- Job: squeeze a rubber bush onto the cable where it enters a wiring box.
- Datum: the mouth of the box's boss; depths in mm inward.
- Thread M16 x 1.5, 12 deep. Beyond it a 14.5 bore runs on to a floor at 15.5.
- On the floor lies the bush: 6 long, 14.4 outside, 8 bore. On the bush lies a metal ring: 1 thick, 14 outside, 10 bore.
- Cable from 6 to 8 mm.
- An explosion in the box puts 10 bar behind the bush.
- Outdoors, damp, -20 to +50 °C. Turned with a spanner.
- 4,000 a year.

The smallest cable sets the travel. The bush holds 676 mm³ of rubber; closed to a 6 bore it fills 137 mm² and is 4.9 long, so the screw must press it in by about 1.1. With the bush loose, the ring's face lies 8.5 deep. An 11 shank therefore touches with 2.5 to go before the head meets the boss.

I mould it in glass-filled polyamide, which doesn't rust. The shank is moulded with stock and the thread is then turned, so no parting line crosses it. A relief 2.4 long ends the thread under the head.

The bore is 10 at the head and 9.7 at the tip, for an 8 cable and for draft. Its outer edge is bevelled.

Ten bar on the bush pushes with 165 N. At the relief, 14 outside, about 77 mm² remains: 2.1 MPa. The head's round core, 17.4, stands out of its 17 hexagon, so it needs an adjustable spanner.

CAD program (CadQuery, mm):

```python
"""Gland screw. z = 0 is the back of the head, whose round core stands a little out of the flats; as moulded, the shank has stock."""

from math import acos, cos, degrees, radians, sin, tan
import cadquery as cq

CONE = 30
DRAFT = 0.6
GLAND_THREAD = (16, 1.5)
GLAND_AF, GLAND_ROUND, GLAND_HEAD, GLAND_BORE = 17, 17.4, 4.5, 10
GLAND_L = 11
GLAND_RELIEF = 2.4


def turned(outline):
    """Revolves (radius, height) points about the z axis."""
    return cq.Workplane("XZ").polyline(outline).close().revolve(360, (0, 0), (0, 1))


def polar(radius, angle):
    """The point at a radius and an angle in degrees."""
    return radius * cos(radians(angle)), radius * sin(radians(angle))


stock = 0

r, bore = GLAND_THREAD[0] / 2, GLAND_BORE / 2
corner = GLAND_AF / 2 / cos(radians(30))
half_arc = degrees(acos(GLAND_AF / GLAND_ROUND))
head = cq.Workplane("XY").moveTo(corner, 0)
for flat in range(30, 360, 60):
    head = (
        head.lineTo(*polar(GLAND_ROUND / 2, flat - half_arc))
        .threePointArc(polar(GLAND_ROUND / 2, flat), polar(GLAND_ROUND / 2, flat + half_arc))
        .lineTo(*polar(corner, flat + 30))
    )
screw = head.close().extrude(GLAND_HEAD, taper=DRAFT)
drop = GLAND_AF / 2 * tan(radians(CONE))
screw = screw.cut(turned([(GLAND_AF / 2, GLAND_HEAD), (GLAND_AF, GLAND_HEAD), (GLAND_AF, GLAND_HEAD - drop)]))
if stock:
    shank = turned([(0, -GLAND_L), (r + stock, -GLAND_L), (r + 1.5 * stock, 0), (0, 0)])
else:
    shank = turned([(0, -GLAND_L), (r - 1, -GLAND_L), (r, 1 - GLAND_L), (r, -GLAND_RELIEF), (r - 1, -GLAND_RELIEF), (r - 1, 0), (0, 0)])
screw = screw.union(shank)
screw = screw.cut(turned([(0, GLAND_HEAD), (bore + 0.5, GLAND_HEAD), (bore, GLAND_HEAD - 0.5), (bore - 0.15, -GLAND_L), (0, -GLAND_L)]))

result = screw
```
